- Carries a drone's electronics below the wing, and takes part of the launching pull.
- Datum: wing leading edge on the centre line, x aft, y right. Top face at z -87.
- Two frames, 4 mm thick, cross at x 30 and 222. Their pockets can be cut for a floor up to 92 mm wide.
- Power board: four M3 screws at x 51 and 131, y ±28.
- Autopilot: four round pads, 11 mm across, at x 152 and 196, y ±14.
- Small taped units lie at x -4 to 24 and 233 to 261, out to y ±42, and beside the autopilot from y 24.5 to 41.5 on both sides.
- The launch hook's two tenons, 4.76 mm thick, come up from below on the centre line, at x 8 to 22 and 38 to 56. They push forward with up to 300 N.
- The equipment weighs about 0.4 kg; 4 g in flight, up to 10 g as the parachute opens.
- 20 a year.

At 10 g the equipment weighs only 39 N, so the hook's 300 N sets this floor. If it took all of that on the ends of two slots, 4.76 mm wide, in a 4 mm sheet, the pressure would be 300 / 38 = 8 MPa. Birch plywood carries that, takes epoxy well and is light, and a laser cuts the outline with every hole in one go.

The floor is 278 × 88 mm, enough to hold the outermost units. The tenon slots are 0.1 mm larger all round for glue. The power board's holes are 3.4 mm for M3.

Two windows take out weight where nothing rests: 56 × 52 mm under the board, and 30 × 36 mm under the autopilot. The second ends 1.5 mm short of the round pads, so each keeps its full footing. All window corners have a 10 mm radius.

The model, in build123d:

```python
"""Avionics floor. x and y are the aircraft's; z = 0 is the underside, which lies at z -91 in the aircraft."""

from build123d import *

GLUE = 0.1  # epoxy bond line
FLOOR_PLY = 4
M3_CLEAR = 3.4
HOOK_TENONS = ((8, 22), (38, 56))
HOOK_T = 4.76
FLOOR_X0 = -12
FLOOR_X1 = 266
FLOOR_W = 88
BOARD_X = 91
BOARD_HOLES = [(x, y) for x in (-40, 40) for y in (-28, 28)]
AUTOPILOT_X = 174

with BuildPart() as floor:
    with BuildSketch():
        with Locations(((FLOOR_X0 + FLOOR_X1) / 2, 0)):
            RectangleRounded(FLOOR_X1 - FLOOR_X0, FLOOR_W, 4)
        with Locations((BOARD_X, 0)), Locations(*BOARD_HOLES):
            Circle(M3_CLEAR / 2, mode=Mode.SUBTRACT)
        with Locations((BOARD_X + 5, 0)):
            RectangleRounded(56, 52, 10, mode=Mode.SUBTRACT)
        with Locations((AUTOPILOT_X, 0)):
            RectangleRounded(30, 36, 10, mode=Mode.SUBTRACT)
        for x0, x1 in HOOK_TENONS:
            with Locations(((x0 + x1) / 2, 0)):
                Rectangle(x1 - x0 + 2 * GLUE, HOOK_T + 2 * GLUE, mode=Mode.SUBTRACT)
    extrude(amount=FLOOR_PLY)

result = floor.part
```
